The body of a rail robot hangs from this plate, which rides on two swivelling bogies. Datum: middle of its underside, x along the rail, z up.

- Swivels at x ±82: two stacked 6901 bearings each, fitted from below. Bearer pads slide on the top face, 14 along and 40 across from each swivel. A bump pulls each swivel with 1.7 kN.
- Gear motor through the plate: x -21 to 37, y ±20, swinging 10 degrees about x = 82, and sliding 1.5 each way to tension its belt. Its pulley swings in to y = 44 between x -8 and 24.
- Rope sheaves, 38 x 8: x ±60, y 17.5, z -7. Their blocks: M4 at x ±71, y 26 and 35.
- End plates at x ±104: M5 at y ±30, 4 mm dowels at y ±18.
- Panel at y -46: M4 at x -92, -32, 92.
- M3 below: (-43, ±13), (±50, -22), (±70, -22), (±84, -24), (±84, 39), (-38, ±28).

120 a year, indoors.

The swivel seats settle the thickness. Two 6901 bearings are 12 high, and a lip over them must carry the body, so the plate is 15. The lip is 3 thick: 1,700 / (π x 24 x 3) = 7.5 MPa in shear. Both seats are milled from below in one set-up, so the swivel axes are parallel.

The motor's far corner swings out to about y = 37.5. The window is therefore a taper, 40 each side at that end and 34 at the other. The plate is 92 wide, but narrows to 86 beside the pulley. Only thin strips remain there, about 4.5 at the least, though 15 deep.

Each sheave rises into a blind pocket 12 wide and 13 deep. The 2 mm left above it also keeps the rope in its groove, and the pads' side of the plate stays unbroken.

The threaded holes in the underside are blind for the same reason. Milled from 6061-T6; the edge holes are drilled in a jig.

CAD program (CadQuery, mm):

```python
"""Top plate."""

import cadquery as cq

PIVOT_X = 82
FRAME_HALF = 104
TOP_Z, TOP_T, TOP_HALF, TOP_WAIST = -32, 15, 46, 43  # the waist clears the pulley of the steering bogie
TOP_SCREWS = (-30, 30)
TOP_DOWELS = (-18, 18)
SHEAVE_D = 38
SHEAVE_PITCH = 35
SHEAVE_Z = -39
BLOCK_X = 66
BLOCK_T = 10
BLOCK_SCREWS = (26, 35)
HOME_R, HOME_SCREW = 17, 13  # two M3 holes for a switch: 17 inward from x = -60, at y ±13
TOP_CLIPS = [((84, -24), 0), ((84, 39), 0), ((-84, -24), 180), ((-84, 39), 180), ((-38, -28), 0), ((-38, 28), 0)]  # M3 holes for cable clips; the angle of each clip is not used here
PANEL_SCREWS = (-92, -32, 92)
COLUMN_X = 60
ANCHOR_EARS = (10, -22)
PX = (1, 0, 0)
PY = (0, 1, 0)
NX = (-1, 0, 0)
SIDES = (1, -1)
PITCH = {3: 0.5, 4: 0.7, 5: 0.8, 6: 1, 8: 1.25}
POINT = 0.3  # depth of a 118 degree drill point, in diameters


def both_ways(half):
    return -half, half


def turned(profile, plane, points):
    """Cutters turned from a profile (radius, depth), at points of the plane and along its normal."""
    cutter = cq.Workplane("XZ").polyline(profile).close().revolve(360, (0, 0), (0, 1)).val()
    return cq.Workplane(plane).pushPoints(points).eachpoint(lambda loc: cutter.moved(loc), True)


def drilled(d, depth, wide, finished, plane, points):
    """Blind holes with a drill point, widened to the finished depth."""
    profile = [(0, 0), (wide / 2, 0), (wide / 2, finished), (d / 2, finished), (d / 2, depth), (0, depth + POINT * d)]
    return turned(profile, plane, points)


def tapped(m, plane, points, depth):
    return drilled(m - PITCH[m], depth + 2.5 * PITCH[m], m, depth, plane, points)


def reamed(d, plane, points, depth):
    return drilled(d - 0.2, depth + 0.5, d, depth, plane, points)


BEARINGS = {625: (5, 16, 5), 626: (6, 19, 6), 698: (8, 19, 6), 6000: (10, 26, 8), 6901: (12, 24, 6), 6902: (15, 28, 7)}
SEAT_D = {number: outside - 0.01 for number, (_, outside, _) in BEARINGS.items()}  # M7


def seat(d, points, depth, lip_d, through):
    """A bearing's seat with a lead-in, and the hole in the lip behind it."""
    profile = [(0, 0), (d / 2 + 0.4, 0), (d / 2, 0.4), (d / 2, depth), (lip_d / 2, depth), (lip_d / 2, through), (0, through)]
    return turned(profile, cq.Plane.XY(), points)


ENDS = ((NX, FRAME_HALF), (PX, -FRAME_HALF))
TOP_EDGE = [(FRAME_HALF, TOP_HALF), (32, TOP_HALF), (24, TOP_WAIST), (-10, TOP_WAIST), (-18, TOP_HALF), (-FRAME_HALF, TOP_HALF)]
TOP_OUTLINE = TOP_EDGE + [(x, -y) for x, y in reversed(TOP_EDGE)]
TOP_WINDOW = [(-28, -40), (44, -34), (44, 34), (-28, 40)]
SHEAVE_POCKET_DEPTH = SHEAVE_Z + SHEAVE_D / 2 + 1 - TOP_Z  # its floor keeps the rope in the groove
BLOCK_HOLES = [(side * (BLOCK_X + BLOCK_T / 2), y) for side in SIDES for y in BLOCK_SCREWS]
HOME_HOLES = [(HOME_R - COLUMN_X, y) for y in both_ways(HOME_SCREW)]
ANCHOR_HOLES = [(x + ear, ANCHOR_EARS[1]) for x in both_ways(COLUMN_X) for ear in both_ways(ANCHOR_EARS[0])]
CLIP_HOLES = [at for at, _ in TOP_CLIPS]
PIVOT_LIP = 20

plate = (
    cq.Workplane("XY")
    .polyline(TOP_OUTLINE).close()
    .extrude(TOP_T)
    .edges("|Z")
    .edges(cq.selectors.BoxSelector((-11, -TOP_WAIST - 1, -1), (25, TOP_WAIST + 1, TOP_T + 1)))
    .fillet(10)
)
window = cq.Workplane("XY").polyline(TOP_WINDOW).close().extrude(TOP_T).edges("|Z").fillet(6)
plate = plate.cut(window)

for x in both_ways(COLUMN_X):
    pocket = (
        cq.Workplane("XY")
        .center(x, SHEAVE_PITCH / 2)
        .rect(12, 44)
        .extrude(SHEAVE_POCKET_DEPTH)
        .edges("|Z").fillet(4.5)
    )
    plate = plate.cut(pocket)

plate = plate.cut(seat(SEAT_D[6901], [(x, 0) for x in both_ways(PIVOT_X)], 2 * BEARINGS[6901][2], PIVOT_LIP, TOP_T))

face = cq.Plane.XY()
plate = plate.cut(tapped(4, face, BLOCK_HOLES, 10.2))
plate = plate.cut(tapped(3, face, HOME_HOLES + ANCHOR_HOLES + CLIP_HOLES, 7.5))

for along, x in ENDS:
    end = cq.Plane(origin=(x, 0, TOP_T / 2), xDir=PY, normal=along)
    plate = plate.cut(tapped(5, end, [(y, 0) for y in TOP_SCREWS], 13.5))
    plate = plate.cut(reamed(4, end, [(y, 0) for y in TOP_DOWELS], 9))

edge = cq.Plane(origin=(0, -TOP_HALF, TOP_T / 2), xDir=PX, normal=PY)
plate = plate.cut(tapped(4, edge, [(x, 0) for x in PANEL_SCREWS], 8.5))

result = plate
```
